- Two of these lift a fuelled satellite of 1,900 kg by crane. A spreader keeps the pull vertical.
- Load on each: 9.3 kN at rest; allow double for jerks.
- Datum: top of the upper deck, on the lug's centreline.
- Shackle pin: 22 mm, centred 45 mm above the deck.
- Below the deck the lug lies flat on a 3 mm bulkhead web. The web has six 6.6 mm holes, at 15 mm either side of the centreline and 40, 64 and 88 mm below the datum.
- It passes the deck through a round hole of 66 mm, centred 3 mm off the web's face.
- It stays on in flight, so mass counts.
- Four are needed a year.

The pull runs parallel to the web, 4.5 mm off its middle, so a flat plate does the job and no bend is needed. It is cut by water jet from 6 mm 7075-T6, and its holes are drilled or bored: a laser would leave fine cracks along the edges of this alloy.

The plate is 60 mm wide, which passes the 66 mm deck hole. Its top is a half circle of 30 mm radius round a 24 mm eye, which takes the 22 mm pin with room to enter.

At double load, 18.6 kN, the smallest section is beside the eye: (60 − 24) × 6 = 216 mm², or 86 MPa. Across the top pair of bolt holes it is (60 − 13.2) × 6 = 281 mm², or 66 MPa. The section modulus there is 46.8 × 6² / 6 = 281 mm³, so the 4.5 mm offset adds at most 18,600 × 4.5 / 281 = 298 MPa of bending. That makes 364 MPa in all, the highest stress in the lug, which 7075-T6 bears.

Six 6.6 mm holes match the web. Shared evenly, the double load is 3.1 kN a screw. The plate ends 14 mm below the last pair.

CAD program (FreeCAD, mm):

```python
"""Hoist lug. The origin is the eye's centre, 45 mm above the deck's top; y points up and z through the plate.
HOIST_ZS and HOIST_EYE_Z are heights on the satellite, where the deck's top lies at 3380."""

import FreeCAD as App
import Part
from FreeCAD import Vector

CLEAR = {3: 3.4, 4: 4.5, 5: 5.5, 6: 6.6}  # ISO 273 medium

HOIST_W, HOIST_ZS, HOIST_EYE_Z, HOIST_T = 60, (3292, 3316, 3340), 3425, 6  # a sling from the two lugs lifts the fuelled satellite
HOIST_BOLTS = [(x, z - HOIST_EYE_Z, CLEAR[6]) for x in (-HOIST_W / 4, HOIST_W / 4) for z in HOIST_ZS]

r = HOIST_W / 2
bottom = HOIST_ZS[0] - 14 - HOIST_EYE_Z
outline = Part.Wire([
    Part.LineSegment(Vector(-r, bottom, 0), Vector(r, bottom, 0)).toShape(),
    Part.LineSegment(Vector(r, bottom, 0), Vector(r, 0, 0)).toShape(),
    Part.Arc(Vector(r, 0, 0), Vector(0, r, 0), Vector(-r, 0, 0)).toShape(),
    Part.LineSegment(Vector(-r, 0, 0), Vector(-r, bottom, 0)).toShape(),
])
plate = Part.Face(outline).extrude(Vector(0, 0, HOIST_T))

# round holes (x, y, diameter)
holes = [(0, 0, 24), *HOIST_BOLTS]
for x, y, d in holes:
    plate = plate.cut(Part.makeCylinder(d / 2, HOIST_T + 2, Vector(x, y, -1)))

result = plate
Part.show(result)
```
